- Stops a drone's battery from sliding forward in a knock: 340 g at 10 g, or 33 N.
- Datum: top of the battery tray, and stations in mm aft of the nose tip.
- Battery: 36 wide, edges rounded to 1.5, front face at station 117, underside 2 above the tray. To come out it is raised 10, then moved 10 forward over this piece.
- In front: a camera frame ends at station 105.
- Below: the tray, 2 thick, with holes for two M2.5 screws at X ±13, station 109.5. Their 4 mm threaded inserts start at its underside, and the same screws must hold the tray down.
- The screws are driven from above, through the battery's hatch.
- Needed: three a year, one in each craft.

The raised battery passes 12 above the tray, so the block may not be taller than that. At 10 high it overlaps the battery's face by 8 and leaves 2 for the way out. Less the chamfer and the battery's rounded edges, the 33 N then bears on about 33 x 5.7 = 188 mm², only 0.18 MPa.

It fills the gap from station 105.2 to 117, the full 36 wide. The battery has no room to gather speed, and the camera frame is not touched.

The two tray screws also hold the block. Their heads sit in 5.4 mm counterbores on a floor 6 thick, so a 12 mm screw passes floor and tray and fills the 4 mm insert. The heads stay below the top, where the battery slides over. The upper edges are chamfered 0.8 so that they don't cut its wrapping.

A solid ASA print suits three a year. It lies on its underside, with the counterbores open upward.

The part in CadQuery (millimetres):

```python
"""Battery chock.

Origin: on the tray's top, midway between the two screws, at station 109.5. Y points to the nose, Z up from the tray.
"""

import cadquery as cq

FIT = 0.2  # gap to the camera frame
LEAD_IN = 0.4
CLEAR = {2: 2.4, 2.5: 2.9, 3: 3.4}  # clearance holes by thread
NOSE_END = 105
HATCH_RECESS_D = 5.4
BATTERY_W = 36
BATTERY_Z = 117
TRAY_SCREW_X = 13
TRAY_SCREW_Z = 109.5
CHOCK_H, CHOCK_FLOOR = 10, 6  # block ahead of the battery

front = NOSE_END + FIT
chock = (
    cq.Workplane("XY", origin=(0, TRAY_SCREW_Z - BATTERY_Z, 0))
    .box(BATTERY_W, BATTERY_Z - front, CHOCK_H, centered=(True, False, False))
    .edges("|Z")
    .fillet(1)
    .faces(">Z")
    .edges()
    .chamfer(2 * LEAD_IN)
    .faces(">Z")
    .workplane(origin=(0, 0, 0))
    .pushPoints([(-TRAY_SCREW_X, 0), (TRAY_SCREW_X, 0)])
    .cboreHole(CLEAR[2.5], HATCH_RECESS_D, CHOCK_H - CHOCK_FLOOR)
)

result = chock
```
